Design the large gear that turns the flask's hollow shaft, for 1,500 evaporators a year.

The motor gives 0.21 N m at 900 rpm. The flask needs 0.4 N m and up to 200 rpm. The motor's brass pinion has 20 teeth of module 1, thinned by 0.1 mm, with its axis 50 mm from the shaft's.

Along the shaft, zero is the face of a ball bearing whose inner ring is 32 mm outside. The shaft has a seat of 26.08 mm and a shoulder at 12 mm. The gear fills the space between, and holds the shaft endways against that inner ring without touching the outer one. The pinion's teeth lie between 5 and 12 mm.

The bearing's housing, 56 mm across, ends at 3 mm. A cover leaves a radius of 42 mm. The drive should run quietly, without grease, in a laboratory; solvent vapour is kept inside a glass tube and doesn't reach it.

With a 10 mm pitch radius on the pinion, 40 mm is left for the wheel: 80 teeth of module 1. The 4 to 1 ratio turns 0.21 N m into about 0.85 N m and 900 rpm into 225, so both needs are covered.

Acetal runs quietly and dry against brass. The tooth force is 850 / 40 = 21 N. On 7 mm wide teeth that bends them with about 21 / (7 x 1 x 0.43) = 7 MPa, which acetal stands. The blank is turned from rod, then hobbed and drilled, so no mould is needed.

The teeth are thinned by 0.1 mm too. That gives 0.2 mm of backlash, since acetal grows more than the metal round it as the drive warms. The tips reach 41 mm, 1 mm inside the cover's limit.

A 32 mm hub, 5 mm long, bridges the gap to the bearing and bears on its inner ring only. It also keeps the toothed disc 2 mm off the housing. The 26 mm bore is shrunk on to the 26.08 mm seat, but this grip carries the torque only while the drive is cool. For each degree the acetal bore grows 26 x 0.000093 = 0.0024 mm more than the stainless steel shaft, so 33 degrees of warming use up the 0.08 mm, and creep brings that on sooner; hot vapour inside the shaft can warm it that far, and with the grip alone the wheel would then slip.

So a pin drives the wheel. A 2.1 mm hole, 5 mm deep, in its face at the shoulder, 14.7 mm from the axis, takes a 2 mm steel pin pressed into the shoulder and standing 4 mm out. The pin takes 850 / 14.7 = 58 N, which presses on the acetal with 58 / (2 x 4) = 7 MPa. The shaft's designer is asked for this pin, 10 mm long and 6 mm deep in the shoulder, but 14.75 mm from the axis. Its hole needs a long drill, guided by a sleeve on the seat.

The wheel goes on 40 degrees warmer than the shaft. Its bore is then 26 x 0.00011 x 40 = 0.11 mm wider, more than the 0.08 mm of grip, so it can be turned until the pin enters. The warmth also moves the hole out by 14.7 x 0.00011 x 40 = 0.06 mm, and the grip keeps it about 0.04 mm out once cool. The play round the pin is only 0.05 mm, so the pin stands 0.05 mm further out than the hole is drilled.

CAD program (build123d, mm):

```python
"""Wheel. The bearing's face, the brief's zero, is at z = 39 here."""

import math
from build123d import *

UP = (Align.CENTER, Align.CENTER, Align.MIN)
MODULE = 1
WHEEL_TEETH = 80
BACKLASH = 0.1
GEAR_Z = 44
GEAR_W = 7
BEARING = (25, 47, 12)
BEARING_Z = (3, 27)
SEAT_Z = BEARING_Z[1] + BEARING[2]
WHEEL_BORE = 26


def polar(r, angle):
    return r * math.cos(math.radians(angle)), r * math.sin(math.radians(angle))


def corners(points):
    """(x, y), (x, y, radius) for a rounded corner, (x, y, xm, ym) for an arc to here: as a chain of (end, arc's middle or None)."""
    chain = []
    for k, p in enumerate(points):
        here = Vector(*p[:2])
        if len(p) == 3:
            a, b = [(Vector(*q[:2]) - here).normalized() for q in (points[k - 1], points[(k + 1) % len(points)])]
            half = math.acos(a.dot(b)) / 2
            reach = p[2] / math.tan(half)
            chain += [(here + a * reach, None), (here + b * reach, here + (a + b).normalized() * (p[2] / math.sin(half) - p[2]))]
        else:
            chain.append((here, Vector(*p[2:]) if len(p) == 4 else None))
    return chain


def outline(points, plane=Plane.XY):
    chain = corners(points)
    edges = [Edge.make_line(a, b) if mid is None else Edge.make_three_point_arc(a, mid, b)
             for (a, _), (b, mid) in zip(chain[-1:] + chain, chain) if (a - b).length > 1e-6]
    face = Face(Wire(edges))
    return plane * (face if face.normal_at().Z > 0 else -face)


def half_section(points):
    """Half a section, (radius, z), ready to revolve."""
    return outline(points, Plane.XZ)


def ring(d, bore, z0, z1):
    return half_section([(bore / 2, z0), (d / 2, z0), (d / 2, z1), (bore / 2, z1)])


def bores(holes):
    """What these holes take away; threads at their major diameter."""
    cuts = []
    for h in holes:
        mouth = Plane(h["at"], z_dir=h["along"])
        for d, depth in (h.get("ream", h["d"]), h["depth"]), (h.get("tap"), h.get("tap_depth")):
            if d:
                cuts.append(Solid.make_cylinder(d / 2, depth + 0.5, mouth.offset(-0.5)))
        if sink := h.get("countersink"):
            cuts.append(Solid.make_cone(sink / 2 + 0.5, 0, sink / 2 + 0.5, mouth.offset(-0.5)))
    return cuts


SHOULDER_Z = GEAR_Z + GEAR_W


def gear_plan(teeth):
    r = MODULE * teeth / 2
    base, root, tip = r * math.cos(math.radians(20)), r - 1.25 * MODULE, r + MODULE
    involute = lambda a: math.tan(a) - a
    half = lambda q: math.degrees((math.pi * MODULE / 2 - BACKLASH) / (2 * r) + involute(math.radians(20)) - involute(math.acos(min(base / q, 1))))
    low, points = root + 0.35 * MODULE, []
    for k in range(teeth):
        at = lambda q, side, more=0: polar(q, 360 * k / teeth + side * (half(q) + more))
        foot = math.degrees(0.2 * MODULE / root)
        points += [at(root, -1, foot), at(low, -1), at(tip, -1) + at(r, -1), at(tip, 1), at(low, 1) + at(r, 1), at(root, 1, foot)]
    return outline(points, Plane.XY.offset(GEAR_Z))


WHEEL_HUB = (32, SEAT_Z)
WHEEL_HOLES = [dict(at=[14.7, 0, SHOULDER_Z], along=[0, 0, -1], d=2.1, depth=5)]  # for the 2 mm driving pin in the shaft's shoulder
teeth = WHEEL_TEETH
hub = WHEEL_HUB
bore = WHEEL_BORE
holes = WHEEL_HOLES

with BuildPart() as gear:
    extrude(gear_plan(teeth), GEAR_W)
    revolve(ring(hub[0], 0, hub[1], GEAR_Z))
    Cylinder(bore / 2, SHOULDER_Z, align=UP, mode=Mode.SUBTRACT)
    if holes:
        add(bores(holes), mode=Mode.SUBTRACT)

result = gear.part
```
